A gloved hand guides and lifts a welding carriage by one straight grip that stands square on a 3 mm mild steel plate with an 8.2 mm hole; the plate's back lies flat on a machined face, so nothing may stand proud there. The grip may reach 120 mm from the plate's front, and must take the carriage's whole weight, 130 N, at its end. It is used in rain and dust, and ten are made a year.

I make the grip 115 mm long and 12 mm thick, in mild steel so that it can be welded to the plate. With 130 N at the end, the bar sees 130 × 112 = 14.6 N m where it leaves its foot, or 86 MPa.

An 8 mm neck in bending would see about 300 MPa, so the neck must not carry the moment alone. The bar has a 17 mm foot that bears on the plate. The spigot then only pulls: 15 N m / 8.5 mm = 1.8 kN, or 35 MPa. The spigot is 2.5 mm long and ends 0.5 mm inside the plate's back.

The foot tapers to the grip over 2.5 mm, which avoids a sharp step at the most loaded place. A 13.5 mm bead at the free end helps to stop a glove sliding off. All of this is turned from one bar. Once welded, grip and plate are zinc-plated against the rain.

The hand sets the length. A gloved hand is about 100 mm wide, and a grip of 85 mm would leave only 79.5 mm clear between foot and bead, 20.5 mm too little. At 115 mm the grip has 109.5 mm clear and stays within the 120 mm. The longer arm costs some stress, but mild steel takes the 86 MPa in the bar and the 35 MPa in the spigot.

CAD program (CadQuery, mm):

```python
"""Handle rod."""

import cadquery as cq

EDGE = 0.6  # chamfer of turned edges
FOOT_EDGE, BEAD_EDGE = 0.2, 0.3  # smaller where the foot rim and the bead step are short
HANDLE_T = 3
HANDLE_D = 12
HANDLE_L = 115  # leaves 109.5 mm between foot and bead for a gloved hand
HANDLE_SPIGOT_D = 8
HANDLE_FOOT_D, HANDLE_FOOT, HANDLE_BEAD_D, HANDLE_BEAD = 17, 3, 13.5, 2.5

start = 0.5 - HANDLE_T
bead = HANDLE_L - HANDLE_BEAD

# Half section of the turned piece, as (radius, height)
points = [
    (0, start),
    (HANDLE_SPIGOT_D / 2 - EDGE, start),
    (HANDLE_SPIGOT_D / 2, start + EDGE),
    (HANDLE_SPIGOT_D / 2, 0),
    (HANDLE_FOOT_D / 2 - FOOT_EDGE, 0),
    (HANDLE_FOOT_D / 2, FOOT_EDGE),
    (HANDLE_FOOT_D / 2, 0.5),
    (HANDLE_D / 2, HANDLE_FOOT),
    (HANDLE_D / 2, bead),
    (HANDLE_BEAD_D / 2 - BEAD_EDGE, bead),
    (HANDLE_BEAD_D / 2, bead + BEAD_EDGE),
    (HANDLE_BEAD_D / 2, HANDLE_L - EDGE),
    (HANDLE_BEAD_D / 2 - EDGE, HANDLE_L),
    (0, HANDLE_L),
]

rod = cq.Workplane("XZ").polyline(points).close().revolve(360, (0, 0, 0), (0, 1, 0))

result = rod
```
